- Hangs a sliding suction-cup rod, and the stone below it, on the guide at the bottom of its holder.
- Datum: upper face of that guide, rod fully down.
- Rod: stainless, M12 x 1 thread from 0 to 5 mm, of which the lowest 1.5 mm is a relief; below it a 12.95 mm shoulder, level with the datum.
- Guide face: flat ring, 13.4 to 15.8 mm across.
- Holder round it: 16 mm bore, narrowing to 13.5 mm at 25.5 mm. The rod rises 20 mm.
- Spring on top: 12.8 mm outside, 6 to 18 N.
- Load: 300 N in lifting, 1,000 N when a cup is torn off.
- Must tighten with a spanner. Damp air. 240 per year.

A retaining ring would need a groove and would give the spring a poor seat, so this is a threaded ring turned from the same kind of stainless steel as the rod.

The outside is 15.6 mm, which passes the 16 mm bore with 0.2 mm all round and still lands on most of the guide's face. The height is 5 mm: after the 20 mm stroke, 0.5 mm remains below the narrowing. About 3.3 mm of thread engages, enough for 1,000 N.

Two flats, 14 mm apart, take the spanner. They cover only the upper 3 mm, so the lower 2 mm stays a full ring where it lands. The flats leave 1.0 mm outside the thread, and the top face is still wider than the spring. Both faces are turned, so that the collar sits square on the shoulder and on the guide.

Tightening alone wouldn't keep the collar on. The rod can turn in its guide and the collar knocks on the guide at every lift; should it unscrew, the rod drops out with its cup. Its thread is therefore degreased and assembled with medium-strength threadlocker, with the activator for stainless steel, and left to cure before the first lift. Meanwhile the rod stands cup end down, with the guide slid down clear of the collar, and all surplus is wiped off: it stays liquid in the open, but would set inside the guide and glue it to the rod. A spanner still undoes the collar; it goes back on with cleaned threads and fresh threadlocker.

The model, in FreeCAD:

```python
"""Stop collar."""

import FreeCAD as App
import Part
from FreeCAD import Vector

LEAD_IN = 0.5
COLLAR_THREAD, COLLAR_D, COLLAR_L, COLLAR_FLATS, COLLAR_FLATS_L = 12, 15.6, 5, 14, 3  # M12x1, assembled with threadlocker


def half_section(*loops):
    """A section to revolve about z, from (radius, z) points."""
    points = [Vector(r, 0, z) for loop in loops for r, z in loop]
    return Part.Face(Part.makePolygon(points + points[:1]))


def wall(d, start, end, edge=LEAD_IN):
    """Points along an outside diameter, chamfered at both ends."""
    return [(d / 2 - edge, start), (d / 2, start + edge), (d / 2, end - edge), (d / 2 - edge, end)]


def two_flats(shape, across, start, end):
    boxes = [
        Part.makeBox(2 * across, across, end - start, Vector(-across, y, start))
        for y in (across / 2, -3 * across / 2)
    ]
    return shape.cut(boxes)


COLLAR_OUTSIDE = wall(COLLAR_D, 0, COLLAR_L, 0.2)

section = half_section(COLLAR_OUTSIDE, [(COLLAR_THREAD / 2, COLLAR_L), (COLLAR_THREAD / 2, 0)])
collar = section.revolve(Vector(0, 0, 0), Vector(0, 0, 1), 360)
collar = two_flats(collar, COLLAR_FLATS, COLLAR_L - COLLAR_FLATS_L, COLLAR_L)

result = collar.removeSplitter()
Part.show(result)
```
